- Closes the outer end of a drone's arm and carries its lamp.
- Datum: the tube's end face, z = 0, outward positive.
- Tube: carbon fibre, 50 mm outside, 46 mm bore. Two 3.4 mm holes face each other across it at z = -6, for M3 x 8 screws from outside.
- A pin crosses the tube's inner wall from z = -20 inward.
- Lamp board: 40 mm across, 1.6 mm thick, facing outward. The middle 30 mm of its back must stay open for socket and lead.
- A clear cover with a 50.4 mm bore, 4 mm deep, fits over the part and rests on its outer face.
- The lamp gives off up to 1.2 W.
- Vibration and rain; 480 a year.

Everything here is round and on one axis, so I turn it from 6061-T6 bar, which also spreads the lamp's heat into the metal behind the board. It is anodised after turning, because bare aluminium corrodes against wet carbon fibre.

A spigot of 45.8 mm slides 12 mm into the tube, well short of the pin. A flange of 50 mm, 4 mm thick, stops on the tube's end and fills the depth of the clear cover.

The board lies in a recess 40.3 mm wide and 1.6 mm deep, so it ends flush with the flange and the cover can rest on the rim around it. Behind it a 32 mm bore leaves the socket free and still gives the board a 4 mm ledge to be bonded to.

That bore leaves the spigot's wall 6.9 mm thick. The screws reach about 6 mm into it after passing the tube, two diameters of M3 thread, so no nuts are needed inside.

CAD program (OpenSCAD, mm):

```openscad
// Lamp holder.

$fn = 96;

TUBE_D = 50;
TUBE_WALL = 2;
LAMP_SPIGOT = 12;
LAMP_FLANGE = 4;
LAMP_BORE = 32;
LAMP_SCREW = 6;
LAMP_BOARD_D = 40;
BOARD_T = 1.6;
LAMP_OUT = [
    [TUBE_D / 2 - TUBE_WALL - 0.8, -LAMP_SPIGOT],
    [TUBE_D / 2 - TUBE_WALL - 0.1, 1.5 - LAMP_SPIGOT],
    [TUBE_D / 2 - TUBE_WALL - 0.1, 0],
    [TUBE_D / 2, 0],
    [TUBE_D / 2, LAMP_FLANGE - 0.5],
    [TUBE_D / 2 - 0.5, LAMP_FLANGE]
];
LAMP_IN = [
    [LAMP_BORE / 2, -LAMP_SPIGOT],
    [LAMP_BORE / 2, LAMP_FLANGE - BOARD_T],
    [LAMP_BOARD_D / 2 + 0.15, LAMP_FLANGE - BOARD_T],
    [LAMP_BOARD_D / 2 + 0.15, LAMP_FLANGE]
];

// Half the section of a turned piece, to revolve.
module half_section(outside, inside) {
    polygon(concat(outside, [for (i = [len(inside) - 1 : -1 : 0]) inside[i]]));
}

module holder() {
    difference() {
        rotate_extrude() half_section(LAMP_OUT, LAMP_IN);
        translate([0, 0, -LAMP_SCREW])
            rotate([90, 0, 0])
                cylinder(r = 1.5, h = TUBE_D, center = true);
    }
}

holder();
```
